A direct-drive servo motor's shaft. Positions run rearward from the mounting face.
- Output: 38 k6 from -80 to 0; key 10 x 8 x 70 centred at -39; M12 centre thread.
- Seal lip: 42 mm, at 8.5.
- Locating bearing: bore 45, from 17 to 36.
- Rotor core: bore 46 ± 0.038, from 59 to 179, in three packs on a 6 x 6 x 70 key. A 6 mm disc lies at each end; an M45 x 1.5 nut with tab washer clamps them.
- Brake hub: bore 38, from 200 to 224, key 10 x 8 x 20.
- Floating bearing: bore 30, from 244 to 260.
- Encoder: 1:3 taper, 8 mm at its mouth, at 265; M4 screw.
- Load: 1,500 N across at -40, 300 N axial, 111 N m peak, 2,000 rpm.
- 400 a year.

Everything has to slide on from one end or the other, so the shaft steps down both ways from a 56 mm collar in front of the core. It is turned from C45 and ground between centres. Only the seal's track is hardened.

The weakest section is the output keyway. Counting just the 33 mm circle below it, 54 N m of bending and 111 N m of torque give 31 MPa combined, far below yield.

The core seat is 46.06 mm, so the packs shrink on and friction carries the torque; the small key sets their angle. Behind it come the M45 thread and a slot for the tab washer.

The front bearing lies between a 52 mm shoulder and a circlip groove, which pass the axial load both ways. Circlips also guard the brake hub and rear bearing. Reliefs at the ground shoulders let the wheel run out. The encoder's taper is bored into the rear end.

The part in build123d (millimetres):

```python
"""Shaft."""

from math import radians, tan
from build123d import *

PITCH = {3: 0.5, 4: 0.7, 5: 0.8, 6: 1, 12: 1.75}
TAP_DRILL = {3: 2.5, 4: 3.3, 5: 4.2, 6: 5, 12: 10.2}
DRILL_POINT = 140
LEAD_IN = 0.5
SEAL_BORE = 42
FRONT_BORE = 45
FRONT_W = 19
FRONT_Z = 17
REAR_BORE = 30
REAR_W = 16
REAR_BEARING_Z = 244
CIRCLIP = {45: (42.5, 1.75, 1.85, 4.7), 38: (36, 1.75, 1.85, 4.2), 30: (28.6, 1.5, 1.6, 3.5)}  # DIN 471: groove, thickness, groove width, rim
SHEET_T, SHEETS, CORE_Z = 0.5, 240, 59
CORE_L = SHEETS * SHEET_T
CORE_MIDDLE_Z = CORE_Z + CORE_L / 2
ROTOR_BORE = 46
SHRINK = 0.06  # the packs are shrunk onto the shaft; the loosest pair, 0.011 tight, holds three times the peak torque
CORE_KEY_W = 6
CORE_KEYWAY_DEPTH = 3.5
CORE_KEY_L = 70
DISC_T = 6
NUT_THREAD = 45
TAB_SLOT_Z, TAB_SLOT_L, TAB_SLOT_W, TAB_SLOT_DEPTH = 191, 22, 8, 3
END_D, END_L, END_CHAMFER, END_ROOT_R = 38, 80, 1, 0.6
KEY_W, KEY_H, KEYWAY_DEPTH, KEY_L, KEY_Z = 10, 8, 5, 70, -39
P9 = 0.03  # keyways are so much narrower than their keys
KEYWAY_W, CORE_KEYWAY_W = KEY_W - P9, CORE_KEY_W - P9
CENTRE_THREAD, CENTRE_TAP_L, CENTRE_BORE, CENTRE_BORE_L, CENTRE_MOUTH = 12, 28, 13, 9.5, 18
K6 = 0.012  # interference of the bearing seats, within k6
TRACK_END_Z = 11.5  # of the seal's hardened track
SHOULDER_D, COLLAR_D, COLLAR_Z, CORE_SEAT_D = 52, 56, 47, ROTOR_BORE + SHRINK
CORE_SEAT_Z, THREAD_Z, THREAD_RELIEF_D, THREAD_RELIEF_W = CORE_Z - DISC_T, 182, 42.7, 3
BRAKE_SEAT_D, BRAKE_HUB_Z, BRAKE_HUB_L, BRAKE_KEY_L = 38, 200, 24, 20
SLIP = 0.03  # play of the brake hub, filled with retaining compound
CLIP_PLAY = 0.15  # before the two rear circlips, which only guard tight seats
UNDERCUT_W, UNDERCUT_DEPTH, TAIL_Z = 2.5, 0.3, 265  # grinding reliefs
TAPER_D, TAPER_TIP_D, TAPER_L, TAPER_MOUTH, TAPER_PILOT_L, TAPER_TAP_L = 8, 5.5, 7.5, 10, 9, 19


def chamfered(corners):
    """Turned corners (diameter, z); one with a third size becomes a chamfer of that size."""
    points = []
    for before, (d, z, *size), after in zip(corners[-1:] + corners, corners, corners[1:] + corners[:1]):
        for other in (before, after) if size else ():
            way = Vector((other[0] - d) / 2, other[1] - z).normalized() * size[0]
            points.append((d + 2 * way.X, z + way.Y))
        if not size:
            points.append((d, z))
    return points


def half_section(corners):
    with BuildSketch(Plane.XZ) as section:
        with BuildLine():
            Polyline([(d / 2, z) for d, z in chamfered(corners)], close=True)
        make_face()
    return section.sketch


def drill_point(d):
    return d / 2 / tan(radians(DRILL_POINT / 2))


def drilled(d, depth):
    """What a drill takes out below z = 0."""
    with BuildPart() as hole:
        revolve(half_section([(0, 0), (d, 0), (d, -depth), (0, -depth - drill_point(d))]))
    return hole.part


def tap_drill_depth(d, length):
    return length + 3 * PITCH[d]


def tapped(d, length):
    """A blind thread below z = 0."""
    with BuildPart() as hole:
        add(drilled(TAP_DRILL[d], tap_drill_depth(d, length)))
        Cylinder(d / 2, length, align=HANGING)
    return hole.part


HANGING = (Align.CENTER, Align.CENTER, Align.MAX)
FLIP = Rot(180, 0, 0)
BRAKE_KEY_Z = BRAKE_HUB_Z + BRAKE_HUB_L / 2
KEYWAYS = [  # name, seat, middle, length, width, depth
    ("output keyway", END_D, KEY_Z, KEY_L, KEYWAY_W, KEYWAY_DEPTH),
    ("core keyway", CORE_SEAT_D, CORE_MIDDLE_Z, CORE_KEY_L, CORE_KEYWAY_W, CORE_KEYWAY_DEPTH),
    ("slot for the tab washer", NUT_THREAD, TAB_SLOT_Z, TAB_SLOT_L, TAB_SLOT_W, TAB_SLOT_DEPTH),
    ("brake keyway", BRAKE_SEAT_D, BRAKE_KEY_Z, BRAKE_KEY_L, KEYWAY_W, KEYWAY_DEPTH)]
SHAFT_FRONT = [(END_D, -END_L, END_CHAMFER), (END_D, 0), (SEAL_BORE, 0, 0.3), (SEAL_BORE, TRACK_END_Z), (FRONT_BORE + K6, TRACK_END_Z, LEAD_IN),
               (FRONT_BORE + K6, FRONT_Z + FRONT_W), (SHOULDER_D, FRONT_Z + FRONT_W, LEAD_IN), (SHOULDER_D, COLLAR_Z, 1), (COLLAR_D, COLLAR_Z, LEAD_IN)]
SHAFT_REAR = [(COLLAR_D, CORE_SEAT_Z, LEAD_IN), (CORE_SEAT_D, CORE_SEAT_Z), (CORE_SEAT_D, THREAD_Z - 1), (NUT_THREAD, THREAD_Z), (NUT_THREAD, BRAKE_HUB_Z, 1.2),
              (BRAKE_SEAT_D - SLIP, BRAKE_HUB_Z), (BRAKE_SEAT_D - SLIP, REAR_BEARING_Z, LEAD_IN), (REAR_BORE + K6, REAR_BEARING_Z), (REAR_BORE + K6, TAIL_Z, 1)]
CIRCLIP_Z = {FRONT_BORE: FRONT_Z - CIRCLIP[FRONT_BORE][2], BRAKE_SEAT_D: BRAKE_HUB_Z + BRAKE_HUB_L + CLIP_PLAY, REAR_BORE: REAR_BEARING_Z + REAR_W + CLIP_PLAY}
SHAFT_GROOVES = [  # name, seat, root diameter, z, width
    *[("circlip groove", d, CIRCLIP[d][0], z, CIRCLIP[d][2]) for d, z in CIRCLIP_Z.items()],
    *[("grinding relief", d, d - 2 * UNDERCUT_DEPTH, z, UNDERCUT_W)
      for d, z in ((FRONT_BORE, FRONT_Z + FRONT_W - UNDERCUT_W), (ROTOR_BORE, CORE_SEAT_Z), (BRAKE_SEAT_D, BRAKE_HUB_Z), (REAR_BORE, REAR_BEARING_Z))],
    ("thread relief", NUT_THREAD, THREAD_RELIEF_D, THREAD_Z, THREAD_RELIEF_W)]

with BuildPart() as shaft:
    revolve(half_section([(0, -END_L), *SHAFT_FRONT, *SHAFT_REAR, (0, TAIL_Z)]))
    fillet(shaft.edges().filter_by(GeomType.CIRCLE).sort_by_distance((0, END_D / 2, 0))[0], END_ROOT_R)
    for _, _, root, z, width in SHAFT_GROOVES:
        revolve(half_section([(root, z), (COLLAR_D, z), (COLLAR_D, z + width), (root, z + width)]), mode=Mode.SUBTRACT)
    for _, seat, z, length, width, depth in KEYWAYS:
        with BuildSketch(Plane.ZX.offset(seat / 2 - depth)), Locations((z, 0)):
            SlotOverall(length, width)
        extrude(amount=KEY_H, mode=Mode.SUBTRACT)
    with Locations(Pos(0, 0, -END_L) * FLIP):
        add(tapped(CENTRE_THREAD, CENTRE_TAP_L), mode=Mode.SUBTRACT)
        add(drilled(CENTRE_BORE, CENTRE_BORE_L), mode=Mode.SUBTRACT)
        CounterSinkHole(CENTRE_BORE / 2, CENTRE_MOUTH / 2, CENTRE_BORE_L, counter_sink_angle=60)
    with Locations((0, 0, TAIL_Z)):
        add(tapped(4, TAPER_TAP_L), mode=Mode.SUBTRACT)
        add(drilled(TAPER_TIP_D, TAPER_PILOT_L), mode=Mode.SUBTRACT)
        Cone(TAPER_TIP_D / 2, TAPER_D / 2, TAPER_L, align=HANGING, mode=Mode.SUBTRACT)
        CounterSinkHole(TAPER_TIP_D / 2, TAPER_MOUTH / 2, TAPER_L / 2, counter_sink_angle=60)

result = shaft.part
```
